Behind the free turbine wheel of a gas turbine, this housing holds both bearings of a shaft that turns at 19,500 rpm with a wheel of about 3.5 kg overhung in front. From the exhaust frame's seat face, which has a 94 mm bore, six M6 threads on a 120 mm circle and a recess 144 mm wide, it must hold a seal 68 mm across from −6 to 2 mm, a 2 mm shim, a roller bearing 68 × 15 from 4 to 19, and a ball bearing 72 × 17 from 138 to 155. A retainer with four M5 screws on an 83 mm circle closes the rear; oil at 4 bar comes in there through a 6 mm tube 41.5 mm above the axis and must reach both bearings and drain below, next to hot gas, in 24 units a year.

Both bearing seats must be in line, so one sleeve carries them. It is turned from hollow 17-4PH bar, which keeps its strength beside the exhaust.

The outside is 93.9 mm, for 0.05 mm of play all round in the frame. A 136 mm flange takes the six screws. Inside, a 62 mm bore between the seats leaves a shoulder for each outer ring. The seats are 0.02 mm under the bearings' size and grip them.

I put the oilway in the wall, where no pipe can shake loose. A 3 mm gallery is gun-drilled from the rear, behind a 12 mm deep socket with an O-ring groove for the tube. From it a slanted 1 mm jet aims at each bearing. At 4 bar each passes about 0.65 × 0.785 mm² × 29 m/s = 0.9 l/min. Two 8 mm drains in the floor, 7 mm inboard of each bearing, let the oil out.

CAD program (CadQuery, mm):

```python
"""Bearing cartridge. X runs to the rear along the shaft and Z up; the exhaust frame's seat face lies at x = 12."""

from math import hypot
import cadquery as cq

PLAY = 0.05  # on the radius of a spigot
SEAT_GRIP = 0.02  # bearing seats, N7
LEAD_IN = 0.5
TRANSFER_RING = (6, 1)
GLAND_DEPTH, GLAND_WIDTH = 0.8, 1.35  # of an O-ring's groove, in cords
CLEAR = {4: 4.5, 5: 5.5, 6: 6.6, 8: 9, 10: 11, 12: 13.5}
PITCH = {4: 0.7, 5: 0.8, 6: 1, 8: 1.25, 10: 1.5, 12: 1.75, 16: 2}
THRUST_BALL = (35, 72, 17)
POWER_ROLLER = (40, 68, 15)
POWER_SEAL = (46, 68, 8)
POWER_SHIM = (55, 68, 2)
JET_D = 1
RACE_R = 27
CARTRIDGE_R, CARTRIDGE_FLANGE_R, CARTRIDGE_BOLTS = 47, 68, (60, 6, 30)
CARTRIDGE_X, CARTRIDGE_SEAT, CARTRIDGE_END, CARTRIDGE_BORE = 6, 12, 167, 62
POWER_BEARING_X = CARTRIDGE_X + POWER_SEAL[2] + POWER_SHIM[2]
RETAINER_BOLTS = (41.5, 4, 45)
GALLERY_R = 41.5
TRANSFER_D = 6
TRANSFER_SOCKET = 12
AFT, FORE = 1, -1


def axial(x, y=0, z=0):
    """A workplane whose normal points along the shaft."""
    return cq.Workplane("YZ", origin=(x, y, z))


def bolt_circle(x, circle):
    """Bolt places, clocked from +Z."""
    r, number, first = circle
    return axial(x).polarArray(r, 90 + first, 360, number)


def steps(start, sizes, lead=LEAD_IN):
    """A shaft from (diameter, end) steps, with a lead-in at each corner that stands out; a negative lead gives a bore."""
    beyond = 0 if lead > 0 else float("inf")
    radii = [beyond, *(d / 2 for d, _ in sizes), beyond]
    ends = [start, *(end for _, end in sizes)]
    section = []
    for before, r, after, x0, x1 in zip(radii, radii[1:], radii[2:], ends, ends[1:]):
        section += [(x0, r - lead), (x0 + abs(lead), r)] if (r - before) / lead > 1 else [(x0, r)]
        section += [(x1 - abs(lead), r), (x1, r - lead)] if (r - after) / lead > 1 else [(x1, r)]
    return section


def drilling(start, end, d):
    """A slanted hole between two points (x, radius)."""
    dx, dz = end[0] - start[0], end[1] - start[1]
    plane = cq.Plane(origin=(start[0], 0, start[1]), xDir=(0, 1, 0), normal=(dx, 0, dz))
    return cq.Workplane(plane).circle(d / 2).extrude(round(hypot(dx, dz), 1))


def housing(bearing):
    """The diameter of the bore round a bearing's outer ring."""
    return bearing[1] - SEAT_GRIP


CARTRIDGE_OUTSIDE = steps(CARTRIDGE_X, [(2 * CARTRIDGE_FLANGE_R, CARTRIDGE_SEAT), (2 * (CARTRIDGE_R - PLAY), CARTRIDGE_END)])
CARTRIDGE_INSIDE = steps(CARTRIDGE_X, [(housing(POWER_ROLLER), POWER_BEARING_X + POWER_ROLLER[2]), (CARTRIDGE_BORE, CARTRIDGE_END - THRUST_BALL[2]),
                                       (housing(THRUST_BALL), CARTRIDGE_END)], -LEAD_IN)
CARTRIDGE_DRAIN_XS = (38, CARTRIDGE_END - 24)

cartridge = (
    cq.Workplane("XY")
    .polyline([*CARTRIDGE_OUTSIDE, *reversed(CARTRIDGE_INSIDE)])
    .close()
    .revolve(360, (0, 0, 0), (1, 0, 0))
)

# Flange bolts, tapped holes for the bearing retainer, and drains
cartridge = (
    cartridge
    .cut(bolt_circle(CARTRIDGE_X, CARTRIDGE_BOLTS).circle(CLEAR[6] / 2).extrude(CARTRIDGE_SEAT - CARTRIDGE_X))
    .cut(bolt_circle(CARTRIDGE_END, RETAINER_BOLTS).circle(5 / 2).extrude(-13))
    .cut(bolt_circle(CARTRIDGE_END, RETAINER_BOLTS).circle((5 - PITCH[5]) / 2).extrude(-(13 + 2 * PITCH[5])))
    .cut(
        cq.Workplane("XY", origin=(0, 0, -CARTRIDGE_R))
        .pushPoints([(x, 0) for x in CARTRIDGE_DRAIN_XS])
        .circle(8 / 2)
        .extrude(20)
    )
)

# Takes an end of the oil transfer tube, and its O-ring under the bearing retainer
cord = TRANSFER_RING[1]
cartridge = (
    cartridge
    .cut(axial(CARTRIDGE_END, 0, GALLERY_R).circle(TRANSFER_D / 2 + GLAND_DEPTH * cord).extrude(-GLAND_WIDTH * cord))
    .cut(axial(CARTRIDGE_END, 0, GALLERY_R).circle((TRANSFER_D + 0.1) / 2).extrude(-TRANSFER_SOCKET))
)

# Oil gallery, and a jet to each bearing
cartridge = cartridge.cut(
    axial(CARTRIDGE_DRAIN_XS[0], 0, GALLERY_R)
    .circle(3 / 2)
    .extrude(CARTRIDGE_END - TRANSFER_SOCKET - CARTRIDGE_DRAIN_XS[0])
)
for face, way in ((POWER_BEARING_X + POWER_ROLLER[2], AFT), (CARTRIDGE_END - THRUST_BALL[2], FORE)):
    cartridge = cartridge.cut(drilling((face, RACE_R), (face + 11 * way, GALLERY_R), JET_D))

result = cartridge
```
